A radio receiver with two internal aerials sits in a plastic housing on the front of a polar rover. This part closes the housing's open face.

- Housing: 38 × 135 mm outside, with 3 mm corner radii and 2.4 mm walls.
- Four posts inside the corners take 2.9 mm tapping screws, 9.5 mm long, at (±13, ±60) from the centre.
- Radio signals at 2.4 GHz must pass.
- It faces driven snow at −20 °C and comes off whenever the receiver is changed, with gloves on.
- 5 a year.

Metal would screen the aerials, so the lid is plastic. PETG stands cold and wet, and printing suits five pieces.

It is a flat plate with the housing's own outline, so it covers the full width of the walls and leaves a 2.4 mm band for sealant. At 3 mm thick it leaves 6.5 mm of each screw in its post. The holes are 3.2 mm, which lets the screws draw the lid down without cutting into it.

The outer edge has a 0.8 mm chamfer, so that no sharp corner catches a glove. Printed flat, it needs no support, and the sealing face comes straight off the smooth bed.

The model, in CadQuery:

```python
"""Radio lid."""

import cadquery as cq

SIDES = (-1, 1)
CLEAR = {2.9: 3.2}  # clearance hole for each screw
TALL = (38, 135, 38)
TALL_LID_SCREW = (13, 60)
LID_T = 3


def four(x, y):
    """The four corners of a centred pattern."""
    return [(a * x, b * y) for a in SIDES for b in SIDES]


def case_lid(size, screw, screw_d):
    return (
        cq.Workplane("XY")
        .rect(size[0], size[1])
        .extrude(LID_T)
        .edges("|Z")
        .fillet(3)
        .faces(">Z")
        .edges()
        .chamfer(0.8)
        .pushPoints(four(*screw))
        .circle(CLEAR[screw_d] / 2)
        .cutThruAll()
    )


def make_radio_lid():
    return case_lid(TALL, TALL_LID_SCREW, 2.9)


result = make_radio_lid()
```
